Two stacks of toothed sheets, 9.5 mm long each, make up the rotor of a stepper motor with 200 steps a turn. They are pressed on a shaft seat of 13.57 mm (h6), measured over its straight knurl, with a flat 6.1 mm from the axis, on either side of a ring magnet 24.5 mm wide. The stator round them has a 26 mm bore with teeth 0.6 mm wide, and the air gap is to be 0.075 mm. The teeth of the second stack must stand half a pitch on from those of the first, yet one die has to serve both. Sheets must hold together while they are handled, and the joint to the shaft passes 0.4 Nm. This repeating sheet is needed 720,000 times a year.

A two-phase motor makes four full steps for each rotor tooth, so 200 steps need 50 teeth, 7.2° apart. They are 0.6 mm wide to match the stator's, 0.5 mm deep, and lie on a 25.85 mm circle, which gives the air gap. They are ground to that circle once both stacks are on the shaft, so the die must leave stock on their tips, about 0.1 mm a side. The model shows them ground.

The half pitch comes from the bore's flat, and a comb in the teeth trues it while the second stack is pressed on. The tooth pattern is set a quarter pitch, 1.8°, to one side of it. When a stack is turned over, the pattern falls 1.8° to the other side, and the two stacks stand 3.6° apart. One die therefore makes both.

The sheet is M400-50A, 0.5 mm thick, and 19 make a stack with its end sheet. The bore is 13.5 mm with +0.05 allowed, so it is always tight on the shaft.

Four half-sheared pegs, 1.5 mm wide, lie 9.5 mm from the axis, in the solid iron between bore and teeth. Each rises 0.25 mm and grips in the next sheet.

The model, in CadQuery:

```python
"""Rotor lamination."""

from math import cos, radians, sin, sqrt
import cadquery as cq

sheet = 0.5
bore_d = 26
air_gap = 0.075
rotor_teeth = 50
tooth_pitch = 360 / rotor_teeth
tooth_w, tooth_h = 0.6, 0.5
dimple_d, dimple_h = 1.5, 0.25
dimple_grip = 0.02
rotor_dimple_r = 9.5
rotor_d = bore_d - 2 * air_gap
rotor_bore_d = 13.5
flat_a = 6.1


def polar(r, angle):
    return r * cos(radians(angle)), r * sin(radians(angle))


rotor_dimples = [polar(rotor_dimple_r, 45 + 90 * k) for k in range(4)]


def groove_w(d, angle):
    return d / 2 * radians(angle) - tooth_w


def rotor_outside(d=rotor_d):
    """50 teeth, a quarter pitch off the flat: a stack that is turned over stands half a pitch on."""
    return (
        cq.Workplane("XY")
        .circle(d / 2)
        .extrude(sheet)
        .polarArray(rotor_d / 2, 90 + tooth_pitch / 4, 360, rotor_teeth)
        .rect(2 * tooth_h, groove_w(rotor_d, tooth_pitch))
        .cutBlind(sheet)
    )


def rotor_bore():
    flat_x = sqrt((rotor_bore_d / 2) ** 2 - flat_a**2)
    return (
        cq.Workplane("XY")
        .moveTo(-flat_x, flat_a)
        .threePointArc((0, -rotor_bore_d / 2), (flat_x, flat_a))
        .close()
        .extrude(sheet)
    )


dimples = cq.Workplane("XY").pushPoints(rotor_dimples).circle(dimple_d / 2).extrude(dimple_h)
bosses = (
    cq.Workplane("XY")
    .workplane(offset=sheet)
    .pushPoints(rotor_dimples)
    .circle((dimple_d + dimple_grip) / 2)
    .extrude(dimple_h)
)

result = rotor_outside().cut(rotor_bore()).cut(dimples).union(bosses)
```
